- Base of a gantry carriage. Datum: top face, under the centreline of a permanent steel boom, 190 wide, along y from −1070 to 270. Its gussets, 12 thick, are welded to the plate at y −192 and 263, out to x ±252. Sizes are (x, y) in mm.
- Below: four guide blocks at x −205 and 225, y −205 and 195, M10 on 62 x 82. They carry up to 5.2 kN down or 3.2 kN up each.
- Gearbox on top at (270, −40): pilot 130, flange 194, four M10 on 172 at 45°. Its pinion pushes 4 kN at peak, and its mesh with a fixed rack must be adjustable.
- Lubricating pinion at (137, −52): boss 42, M6 at ±32 in y.
- Switches M18 x 1 at (355, −150) and (355, 62); lubricator M10 (355, 160); gland M12 x 1.5 (205, 70).
- Underneath: M5 at (180, −83) and (180, −15); M10 at (−137.5, 38), (−137.5, 122), (−52.5, −12) and (−52.5, 72).
- End face x −300: M6 at y ±70, ±210. Rear face y 270: M8 at x 305, 335, 365; M6 at 250.
- 40 a year.

Guide blocks, gearbox and switches are located by this plate, and the boom's welds will pull it out of flat. It is therefore laser-cut from S235 and drilled, then welded. Only after that is its underside faced for the blocks, with the 130 mm gearbox bore finished from the same side.

The gearbox's flange stands on top, where the welds leave the plate out of true: each 0.2 mm across its 194 mm would lean the pinion by 0.025 mm over the rack's 24 mm width. A 200 mm spot face round the bore is therefore milled after welding, with the plate clamped on its faced underside, so that the two are parallel. It is drawn 1 mm deep, for a top that leans by up to 1 mm across it. Its edge lies 75 mm from the boom's side and 46 mm from the front gusset, which leaves room for a long cutter. The gearbox and its pinion stand 1 mm lower for it, and the pinion still clears the rack's seat by 1 mm.

The finished thickness is 20 mm, and 19 mm under the gearbox. The block screws' heads sink 10 mm into counterbores, which leaves 10 mm under each head. The edges have room for the M6 and M8 threads.

The block screws pass through 11 mm holes. Their half millimetre of play each way lets the whole plate shift to set the pinion's mesh before they are tightened, so the gearbox needs no slide of its own.

The plate measures 705 x 540. Its right end lies at x 405, which leaves 50 mm beyond the switches' centres. Its outer edges have a 0.5 mm chamfer, top and bottom.

The model, in FreeCAD:

```python
"""Carriage plate."""

import math
import FreeCAD as App
import Part
from FreeCAD import Vector

UP, DOWN, RIGHT, LEFT, BACK = (Vector(*v) for v in [(0, 0, 1), (0, 0, -1), (1, 0, 0), (-1, 0, 0), (0, 1, 0)])
SIDES = (-1, 1)
PITCH = {3: 0.5, 4: 0.7, 5: 0.8, 6: 1, 8: 1.25, 10: 1.5, 12: 1.75, 16: 2, 20: 2.5}
CLEARANCE = {3: 3.4, 4: 4.5, 5: 5.5, 6: 6.6, 8: 9, 10: 11, 12: 13.5, 16: 17.5, 20: 22}
COUNTERBORE = {3: 6, 4: 8, 5: 10, 6: 11, 8: 14, 10: 18, 12: 20}
LEAD_IN = 0.5
GLAND_PITCH = 1.5
SWITCH_PITCH = 1
EDGE_BREAK = 0.5  # on the open cut edges of plates that are too long to tumble
CARRIAGE_EARTH_X = 250
BEAM_W = 500
SEAT_W = 90
RAIL_Y = (BEAM_W - SEAT_W) / 2
REAR_RAIL_Y = RAIL_Y - 10  # its blocks' screws stay clear of the rear gussets' welds
BLOCK_PITCH = (62, 82)
RACK_MODULE = 2
RACK_PITCH_Y = -70
CARRIAGE_X, PLATE_LEFT, PLATE_RIGHT, PLATE_W, PLATE_T = 1125, -300, 405, 540, 20
TOP_BLOCK_XS = (-205, 225)
PINION_TEETH = 30
FELT_TEETH = 18
FELT_X = 137
FELT_PORT = 42
FELT_FLANGE = (46, 84, 4)
GUARD = (202, 102, 50)
GUARD_AT = Vector(210, -49, -PLATE_T)
GUARD_BAR = (-30, 24, 5)
DRIVE_AT = Vector(270, RACK_PITCH_Y + RACK_MODULE * PINION_TEETH / 2, 0)
FELT_AT = Vector(FELT_X, RACK_PITCH_Y + RACK_MODULE * FELT_TEETH / 2, 0)
GEARBOX_PILOT = 130
GEARBOX_PCD = 172
GEARBOX_SEAT = (200, 1)  # spot face under its flange, milled after welding, parallel with the underside
SWITCHES, LUBRICATOR_AT = [Vector(355, -150, 0), Vector(355, 62, 0)], Vector(355, 160, 0)
SWITCH_LEAD_AT = Vector(205, 70, 0)
SHOCK_DROP = 29
SHOCK_MOUNT = (54, 54, 25)
SHOCK_SCREWS = 84
SHOCKS = [Vector(x, y, -PLATE_T - SHOCK_DROP) for x, y in ((-150, 80), (-40, 30))]
CHAIN_AT = Vector(1605, 290, 2984)  # centre of a cable chain's loop, measured like CARRIAGE_X from the gantry's middle, at floor level
CHAIN_UPPER = 160
CHAIN_POST_X = CHAIN_AT.x - CHAIN_UPPER
COVER_BAR_YS = (-210, -70, 70, 210)


def drill(spots, way, *steps):
    """What a tool takes away at each spot, in steps (diameter, depth reached); way points out of the metal."""
    holes = []
    for spot in spots:
        start = 0
        for d, depth in steps:
            holes.append(Part.makeCylinder(d / 2, depth - start, spot - way * start, way * -1))
            start = depth
    return holes


def clear(spots, way, screw, depth, sunk):
    return drill(spots, way, (COUNTERBORE[screw], sunk), (CLEARANCE[screw], depth))


def tapped(spots, way, screw, depth, through=False, fine=0):
    if through:
        return drill(spots, way, (screw, depth))
    pitch = fine or PITCH[screw]
    return drill(spots, way, (screw, depth), (screw - pitch, depth + 2 * pitch))


def circle(at, pcd, count, start=0):
    turns = [math.radians(start + 360 * k / count) for k in range(count)]
    return [at + Vector(pcd / 2 * math.cos(t), pcd / 2 * math.sin(t), 0) for t in turns]


def corners(at, wide, high):
    return [at + Vector(i * wide / 2, j * high / 2, 0) for i in SIDES for j in SIDES]


def bore(at, d, depth, lead_in=0):
    """A round seat, sunk from a face."""
    tools = [Part.makeCylinder(d / 2, depth - lead_in, at + DOWN * lead_in, DOWN)]
    if lead_in:
        tools.append(Part.makeCone(d / 2 + lead_in, d / 2, lead_in, at, DOWN))
    return tools


TOP_BLOCKS = [Vector(x, y, 0) for y in (-RAIL_Y, REAR_RAIL_Y) for x in TOP_BLOCK_XS]
SHOCK_MOUNTS = [at - RIGHT * (s * SHOCK_MOUNT[2] / 2) for at, s in zip(SHOCKS, SIDES)]
CHAIN_POST_HOLES = (-15, 15, 45)
FELT_SCREWS = [Vector(0, s * (FELT_FLANGE[1] / 2 - 10), 0) for s in SIDES]
GUARD_HOLES = [Vector(GUARD_BAR[0], s * GUARD[1] / 3, 0) for s in SIDES]
PLATE_HOLES = dict(
    blocks=clear([spot for at in TOP_BLOCKS for spot in corners(at, *BLOCK_PITCH)], UP, 10, PLATE_T, 10),
    gearbox=tapped(circle(DRIVE_AT, GEARBOX_PCD, 4, 45), UP, 10, PLATE_T, True),
    grease=tapped([LUBRICATOR_AT], UP, 10, PLATE_T, True),
    felt=tapped([FELT_AT + spot for spot in FELT_SCREWS], UP, 6, 12),
    guard=tapped([GUARD_AT + spot for spot in GUARD_HOLES], DOWN, 5, 11),
    earth=tapped([Vector(CARRIAGE_EARTH_X, PLATE_W / 2, -PLATE_T / 2)], BACK, 6, 12),
    switches=tapped(SWITCHES, UP, 18, PLATE_T, True, SWITCH_PITCH),
    lead=tapped([SWITCH_LEAD_AT], UP, 12, PLATE_T, True, GLAND_PITCH),
    shocks=tapped([at + Vector(0, s * SHOCK_SCREWS / 2, SHOCK_DROP) for at in SHOCK_MOUNTS for s in SIDES], DOWN, 10, PLATE_T, True),
    cover=tapped([Vector(PLATE_LEFT, y, -PLATE_T / 2) for y in COVER_BAR_YS], LEFT, 6, 14),
    post=tapped([Vector(CHAIN_POST_X - CARRIAGE_X + x, PLATE_W / 2, -PLATE_T / 2) for x in CHAIN_POST_HOLES], BACK, 8, 16))

plate = Part.makeBox(PLATE_RIGHT - PLATE_LEFT, PLATE_W, PLATE_T, Vector(PLATE_LEFT, -PLATE_W / 2, -PLATE_T))
# The outlines of the top and the underside
rims = [e for e in plate.Edges if e.BoundBox.ZLength < 0.01]
plate = plate.makeChamfer(EDGE_BREAK, rims)
plate = plate.cut(bore(DRIVE_AT, *GEARBOX_SEAT))
plate = plate.cut(bore(DRIVE_AT + DOWN * GEARBOX_SEAT[1], GEARBOX_PILOT, PLATE_T, LEAD_IN))
plate = plate.cut(bore(FELT_AT, FELT_PORT, PLATE_T, LEAD_IN))
plate = plate.cut([hole for holes in PLATE_HOLES.values() for hole in holes])

result = plate
Part.show(result)
```
